- Rear control panel of a tracked machine. It also closes the opening through which the wiring is reached.
- Datum: centre of the opening, seen from behind; x sideways, y up.
- Hull wall: opening 196 x 118 mm, M5 threads at x ±108, y ±65.
- To be carried, each in a 22 mm panel hole with a 30 mm collar and a 27 mm hexagon nut behind: key switch, battery isolator, charging socket, aerial, and the socket for the stop button's lead.
- The isolator's handle is 50 mm long and turns by hand.
- A radio receiver, 46 x 26 mm, is stuck on the back near the aerial.
- Room on the wall: 263 mm wide, from 123 mm below to 92 mm above the datum.
- Splashing water and mud.
- 150 a year.

Everything fits 22 mm holes, so a flat plate will do. It is laser-cut from 1.9 mm S235 and powder coated, with no folds. At 236 x 150 mm it overlaps the opening by 20 mm at the sides and 16 mm above and below, which leaves room for the four 5.5 mm screw holes.

The layout keeps every nut inside the opening. The isolator sits near the middle, at x -15, y 10, where its handle sweeps a 25 mm radius and touches nothing. The key switch is on its own at lower right, and the charging socket at lower left. Aerial and stop socket take the two upper corners. The receiver fits between them on the back, so its aerial lead stays short.

The five holes are 22.3 mm, for 0.3 mm of play, and the corners have a 6 mm radius. With the screws out, the panel comes away with all its switches.

The part in FreeCAD (millimetres):

```python
"""Switch panel."""

import FreeCAD as App
import Part
from FreeCAD import Vector

SIDES = (-1, 1)  # left and right of the middle, seen from behind; in y, below and above it
T_PANEL = 1.9
CUT_PLAY = 0.3  # of a laser-cut hole round what passes through it
CLEAR = {3: 3.4, 4: 4.5, 5: 5.5, 6: 6.6, 8: 9, 10: 11}
PANEL = (236, 150)
PANEL_BOLTS = [(a * 108, b * 65) for a in SIDES for b in SIDES]
SWITCH_THREAD = 22
PANEL_PARTS = {"key": (75, -35), "aerial": (-65, 37), "isolator": (-15, 10), "charge": (-45, -37), "stop lead": (45, 37)}


def drill(shape, points, diameter, thickness):
    tools = [Part.makeCylinder(diameter / 2, thickness + 2, Vector(x, y, -1)) for x, y in points]
    return shape.cut(tools)


def plate(size, thickness, holes=(), diameter=0, corner=3):
    flat = Part.makeBox(size[0], size[1], thickness, Vector(-size[0] / 2, -size[1] / 2, 0))
    if corner:
        upright = [e for e in flat.Edges if e.BoundBox.ZLength > thickness / 2]
        flat = flat.makeFillet(corner, upright)
    if holes:
        flat = drill(flat, holes, diameter, thickness)
    return flat


panel = plate(PANEL, T_PANEL, PANEL_BOLTS, CLEAR[5], corner=6)
panel = drill(panel, PANEL_PARTS.values(), SWITCH_THREAD + CUT_PLAY, T_PANEL)  # 22 mm panel holes

result = panel
Part.show(result)
```
